Where two of a robot's drives lie back to back, nobody can reach the motor's screws from behind. This housing has to be clamped, and slid to tension its chain, from the motor's own side. z = 0 is the plate; +x points away from the reducer.

- Stator: 94 mm across, bonded in, from z = 8 to 34.
- Front bearing: 12 × 24 × 6 mm, from z = 0.5 to 6.5.
- Lid: 95 mm spigot, from z = 35 to 41, with three radial M3 screws at z = 38.
- Plate: a 30 mm wide slot for a pilot, and M4 threads at (−41.5, ±37) and (47.5, ±32) from the motor's nominal axis.
- Travel: 1 mm toward the reducer, 4 mm away.
- A sensor 5 mm high comes within 52 mm of the axis at −x, between y = ±11.
- Chain pull: 500 N at the peak. The motor's heat leaves through this part.

Eighteen a year.

Stator, lid and bearing must share one axis to keep the motor's air gap even, so all three seats are bored in one chucking. 6061 machines well, conducts heat and is strong enough. The body is 100 mm across, which leaves 3 mm round the stator.

For the clamping I turn a flange and mill four feet from it. A full flange would have to reach about 63 mm out to hold the screws, and would strike the sensor at 52 mm. Feet pass on both sides of it.

Each foot has a 4.5 mm slot with 5 mm of travel, and is 6 mm thick at the screw. The slots run opposite to the motor's movement, since they move with it while the threads stay. The heads clear the body over the whole travel.

Four M4 screws at about 3 kN each hold 4 × 3,000 × 0.15 = 1.8 kN by friction, against a chain pull of 500 N.

The model, in CadQuery:

```python
"""Footed motor can."""

import math
import cadquery as cq

CLEAR = {3: 3.4, 4: 4.5, 5: 5.5, 6: 6.6, 8: 9, 10: 11, 12: 13.5}  # ISO 273
LEAD = 0.5  # lead-in chamfer of seats, spigots and shaft ends
BEARING_TIGHT = 0.005
JOURNAL_OD = 24
JOURNAL_W = 6
LIP_D = 19
DRIVE_L = 41
CAN_D = 100
STATOR_D = 94
STATOR_Z = 8
MOTOR_PILOT_D = 30
MOTOR_BOSS_D = 62
TAKE_UP = (-1, 4)  # the motor slides so far in its slots: enough for a chain that has worn 1.7 % longer
CAN_FEET, CAN_FOOT_R, CAN_FOOT_T = [(-41.5, 37), (47.5, 32)], 4.5, 6  # where two drives lie back to back, the motor has four slotted feet, and is clamped from outside
CAN_FLOOR = 6.5
LID_D = 95
LID_Z = 35
LID_SCREW_Z = 38

SEAT_D = JOURNAL_OD - BEARING_TIGHT
CAN_FOOT_SPOTS = [(x, side * y) for x, y in CAN_FEET for side in (-1, 1)]


def motor_can():
    seat, boss = CAN_FLOOR - JOURNAL_W, MOTOR_BOSS_D / 2
    pilot, stator = (MOTOR_PILOT_D - 0.1) / 2, STATOR_D / 2
    can = (
        cq.Workplane("XZ")
        .polyline([
            (LIP_D / 2, -2),
            (pilot - LEAD, -2), (pilot, -2 + LEAD),
            (pilot, 0),
            (boss - LEAD, 0), (boss, LEAD),
            (boss, 3),
            (CAN_D / 2, 3),
            (CAN_D / 2, DRIVE_L - LEAD), (CAN_D / 2 - LEAD, DRIVE_L),
            (LID_D / 2 + LEAD, DRIVE_L), (LID_D / 2, DRIVE_L - LEAD),
            (LID_D / 2, LID_Z),
            (stator + 0.02, LID_Z),
            (stator + 0.02, STATOR_Z),
            (stator - 2, STATOR_Z),
            (stator - 2, CAN_FLOOR),
            (SEAT_D / 2 + LEAD, CAN_FLOOR), (SEAT_D / 2, CAN_FLOOR - LEAD),
            (SEAT_D / 2, seat),
            (LIP_D / 2, seat),
        ])
        .close()
        .revolve(360, (0, 0, 0), (0, 1, 0))
    )
    screw = cq.Workplane("YZ", origin=(CAN_D / 2, 0, LID_SCREW_Z)).circle(CLEAR[3] / 2).extrude(-4)
    for a in (0, 120, 240):
        can = can.cut(screw.rotate((0, 0, 0), (0, 0, 1), a))
    return can


def take_up(x, y, d, height):
    """The slot for a screw of the motor, which moves with the motor, from z = 0 up."""
    length = TAKE_UP[1] - TAKE_UP[0] + d
    return cq.Workplane("XY").center(x - sum(TAKE_UP) / 2, y).slot2D(length, d).extrude(height)


def hollow_corner(e):
    """Whether an upright edge lies where a foot meets the round of the can."""
    c = e.Center()
    return abs(math.hypot(c.x, c.y) - CAN_D / 2) < 0.01 and abs(c.y) > 1


base = cq.Workplane("XY", origin=(0, 0, 3))
feet = base.circle(CAN_D / 2).extrude(CAN_FOOT_T - 3)
for x, y in CAN_FOOT_SPOTS:
    tip = x - TAKE_UP[x < 0]
    feet = feet.union(
        cq.Workplane("XY", origin=(tip / 2, y, 3))
        .slot2D(abs(tip) + 2 * CAN_FOOT_R, 2 * CAN_FOOT_R)
        .extrude(CAN_FOOT_T - 3)
    )
feet = feet.edges("|Z").filter(hollow_corner).fillet(3)
feet = feet.cut(cq.Workplane("XY", origin=(0, 0, 3)).circle(STATOR_D / 2).extrude(CAN_FOOT_T - 3))

result = motor_can().union(feet)
for x, y in CAN_FOOT_SPOTS:
    result = result.union(take_up(x, y, 2 * CAN_FOOT_R, 3))
    result = result.cut(take_up(x, y, CLEAR[4], CAN_FOOT_T))
```
